At its dock a cleaning robot is charged through bare copper plates on its nose. This part holds them and keeps them apart. Datum: centre of the plates' field, y across, z up, mm.

- The nose panel is 3 thick, curved sideways at R750 and leaning back 1.5°, with a window 136 × 72, corners R8. The part is put in from behind and glued.
- Two power plates, 120 × 17 × 4, lie at z ±23. M3 screws from behind hold each at y ±48. An M5 stud at its middle has a 10 mm copper sleeve behind it, where the cable is clamped.
- Two signal plates, 56 × 11 × 4, lie at y ±32, with M3 screws at y ±16 and ±48.
- The plates must lie below the panel's face.
- 24 V, 30 A; splashes. 300 a year.

The plates need an insulating bed with many holes and a curved rim, so I mould it in ABS as a shallow tray with 2.5 mm walls. Plain ABS burns, and the robot charges with nobody by, so I take a flame-retardant grade that is rated UL 94 V-0 at 2 mm, the rim's thinnest wall.

The tray's floor lies 7.5 mm below the nose's middle, which sinks the 4 mm plates by 3.5 mm there. But the nose falls away, and the upper plate's ends lie only 0.3 mm below the face. With the floor at 6.5 mm they would stand up to 0.7 mm proud. Between power and signal plates 9 mm stays free, and 8 mm between the two signal plates.

A flange 5 mm wider than the window all round is glued to the panel's back. The dock's push pulls on that glue, so its hold is to be tested. The tray's rim fills the window with 0.4 mm to spare and follows the panel's curve. 

Screw holes are 3.4 mm. Round each stud there is a 10.5 mm hole, so the sleeve passes through and the cable is clamped copper to copper. Clamped on plastic, the joint would creep loose and heat up at 30 A.

The part in build123d (millimetres):

```python
"""Charge carrier, moulded in flame-retardant ABS (UL 94 V-0). x points forward, y to the left, z up. The origin is the robot's, on the floor under its drive axle: the plates' field has its centre at y = 0, z = 495, and the tray's floor is at x = 489.6."""

from math import hypot
from build123d import *

RIGHT, LEFT = -1, 1
SIDES = (RIGHT, LEFT)
PLATE_Z, PLATE_T = 235, 6
BASE_Z = PLATE_Z + PLATE_T
SHOULDER_Z = 908
BASE_NOSE, SHOULDER_NOSE, CROWN_R = 504, 486, 750
NOSE_LEAN = (BASE_NOSE - SHOULDER_NOSE) / (SHOULDER_Z - BASE_Z)
COVER_T = 3
FILL_PORT_Z, FILL_PORT = 773, (166, 68, 18)
CHARGE_Z, CHARGE_FIELD = 495, (136, 72, 8)
LIGHT_Z, LIGHT_PORT = 345, (192, 87, 22)
MOUNT_WALL = 2.5


def at(origin, axis=(0, 0, 1), across=None):
    """A place whose z runs along axis."""
    return Plane(origin, x_dir=across, z_dir=axis).location


def ahead(place, length):
    return place * Pos(0, 0, length)


def nose_x(z):
    return BASE_NOSE - NOSE_LEAN * (z - BASE_Z)


def prism(face, plane, start, end):
    """A face pushed along its plane's normal."""
    with BuildPart() as part:
        with BuildSketch(plane.offset(start)):
            add(face)
        extrude(amount=end - start, dir=plane.z_dir)
    return part.part


def rod(d, z0, z1, place=Location()):
    with BuildPart() as part:
        with Locations(ahead(place, (z0 + z1) / 2)):
            Cylinder(d / 2, abs(z1 - z0))
    return part.part


def drill(places, d, depth, above=1):
    """Cuts a hole down the z of each place in the piece that is being built."""
    add([rod(d, -depth, above, place) for place in places], mode=Mode.SUBTRACT)


def rounded(length, width, radius, centre=(0, 0)):
    with BuildSketch() as sketch:
        with Locations(centre):
            RectangleRounded(length, width, radius)
    return sketch.sketch


def ruled(low, z0, high, z1):
    """The solid between two plans, with true planes where its sides are flat."""
    loft = Solid.make_loft([Pos(0, 0, z0) * low.outer_wire(), Pos(0, 0, z1) * high.outer_wire()], ruled=True)
    faces = []
    for face in loft.faces():
        corners = [e @ 0 for e in face.outer_wire().order_edges()]
        flat = face.geom_type != GeomType.PLANE and (face.normal_at(0.1, 0.1) - face.normal_at(0.9, 0.8)).length < 1e-7
        faces.append(Face(Wire.make_polygon(corners)) if flat else face)
    return Solid(Shell(faces))


def crown(out):
    """The nose's crown as a cylinder, grown by out."""
    return rod(2 * (CROWN_R + out) / hypot(1, NOSE_LEAN), -100, 800, at((BASE_NOSE - CROWN_R, 0, BASE_Z), (-NOSE_LEAN, 0, 1), (0, 1, 0)))


def in_window(z, depth):
    """A place in a window of the nose, facing forward."""
    return at((nose_x(z) - depth, 0, z), (1, 0, 0), (0, 1, 0))


def tray_room(z, size, depth, slope, grow=0):
    """The hollow of a tray in a window of the nose; its sides close in by slope for each millimetre of depth."""
    width, height, radius = size
    sections = [rounded(width - 2 * back, height - 2 * back, radius - back).face() for back in (MOUNT_WALL + slope * (depth + grow) - grow, MOUNT_WALL - slope * 2 - grow)]
    return in_window(z, depth) * ruled(sections[0], -grow, sections[1], depth + 2)


def tray_flange(z, size, room=0):
    flange = (5 if z == CHARGE_Z else 8) + room
    return rounded(size[0] + 2 * flange, size[1] + 2 * flange, size[2] + flange, (0, z))


def tray(z, size, depth, slope):
    """A moulded tray, flush with the crown, with a flange that is bonded inside the front panel."""
    width, height, radius = size
    with BuildPart() as part:
        add(prism(tray_flange(z, size), Plane.YZ, nose_x(z) - 30, nose_x(z) + 5))
        add(crown(-COVER_T - MOUNT_WALL), mode=Mode.SUBTRACT)
        add(tray_room(z, size, depth, slope, MOUNT_WALL))
        add(crown(-COVER_T), mode=Mode.INTERSECT)
        add((prism(rounded(width - 0.8, height - 0.8, radius - 0.4, (0, z)), Plane.YZ, nose_x(z) - 30, nose_x(z) + 5) & crown(-0.2)) - crown(-COVER_T - 1))
        add(tray_room(z, size, depth, slope), mode=Mode.SUBTRACT)
    return part.part


FILL_TRAY, LIGHT_TRAY, CHARGE_TRAY = (FILL_PORT_Z, FILL_PORT, 10, 0.2), (LIGHT_Z, LIGHT_PORT, 24, 0.6), (CHARGE_Z, CHARGE_FIELD, 7.5, 0.1)  # deep enough to sink the upper power plate's ends too
FLAP, LAMP_FLOOR, PLATE_FLOOR = (in_window(z, depth) for z, _, depth, _ in (FILL_TRAY, LIGHT_TRAY, CHARGE_TRAY))
POWER_PLATES, SIGNAL_PLATES = [PLATE_FLOOR * Pos(0, s * 23) for s in SIDES], [PLATE_FLOOR * Pos(s * 32, 0) for s in SIDES]
POWER_PLATE, SIGNAL_PLATE, PLATE_SCREW_INSET = (120, 17), (56, 11), 12
PLATE_SCREWS = [p * Pos(s * (size[0] / 2 - PLATE_SCREW_INSET), 0, -MOUNT_WALL) * Rot(180, 0, 0) for places, size in ((POWER_PLATES, POWER_PLATE), (SIGNAL_PLATES, SIGNAL_PLATE)) for p in places for s in SIDES]
SLEEVE = (5.3, 10, 4)

with BuildPart() as carrier:
    add(tray(*CHARGE_TRAY))
    drill(PLATE_SCREWS, 3.4, MOUNT_WALL + 1)
    drill(POWER_PLATES, SLEEVE[1] + 0.5, MOUNT_WALL + 1)

result = carrier.part
```
